At the tip of each of a drone's spray lances, water must divide between two jets.

- Inlet, top centre: M10 × 1 male fitting, 9 mm long, with a flat shoulder.
- Outlets, underneath: two quick sockets, M10 × 1 male, 9 mm long, 21.5 mm across. Their fan nozzles are 25 mm wide along the row and must come off by hand.
- Each fitting seals under its shoulder with an O-ring, 10 mm bore and 1.5 mm cord.
- Water: 4 L/min at 15 MPa, shared equally.
- Light, because it swings at the end of the lance.
- Outdoors, always wet. 200 a year.

The nozzles set the spacing: outlets 28 mm apart leave 3 mm between the 25 mm wide fans. The block is 60 × 18 × 20 mm, milled from 6061-T6 bar to keep the lance's tip light, then anodised.

One 4.2 mm cross drilling at mid-height joins all three ports. With 2 L/min to each side the water moves at 2.4 m/s, so little pressure is lost and the halves stay equal. The drilling starts from one end, where an M5 set screw in sealant closes it. The 16 mm beyond the outlet's centre gives that screw its room.

Each port has a seat 14 mm across and 1.15 mm deep, which squeezes the O-ring by 23 %. The seats leave the thinnest walls, 2 mm: 15 × 14 / (2 × 2) = 52 MPa, about a fifth of the alloy's yield.

The model, in FreeCAD:

```python
"""Nozzle block."""

import FreeCAD as App
import Part
from FreeCAD import Vector

PORT = 10
PORT_PITCH = 1
PORT_L = 9
RING_SEAT = (14, 1.15)
NOZZLE_BLOCK = (60, 20, 18)
NOZZLE_X = 14
X = Vector(1, 0, 0)
Z = Vector(0, 0, 1)
SIDES = (1, -1)


def drilled_port(at, way):
    """Threads stand at their major diameter, with three pitches of tap drill under them."""
    depth = PORT_L + 1.5
    return [
        Part.makeCylinder(RING_SEAT[0] / 2, RING_SEAT[1], at, way),
        Part.makeCylinder(PORT / 2, depth, at, way),
        Part.makeCylinder((PORT - PORT_PITCH) / 2, depth + 3 * PORT_PITCH, at, way),
    ]


length, height, width = NOZZLE_BLOCK
manifold = Part.makeBox(length, width, height, Vector(-length / 2, -width / 2, -height))
corners = [e for e in manifold.Edges if abs(e.BoundBox.ZLength - height) < 0.01]
manifold = manifold.makeFillet(2, corners)

# The cross bore is also the tap drill of the M5 thread at its mouth
mouth = Vector(length / 2, 0, -height / 2)
holes = [Part.makeCylinder(4.2 / 2, length / 2 + NOZZLE_X, mouth, -X)]
holes += drilled_port(Vector(0, 0, 0), -Z)
for side in SIDES:
    holes += drilled_port(Vector(side * NOZZLE_X, 0, -height), Z)
holes.append(Part.makeCylinder(5 / 2, 7, mouth, -X))

for hole in holes:
    manifold = manifold.cut(hole)

result = manifold.removeSplitter()
Part.show(result)
```
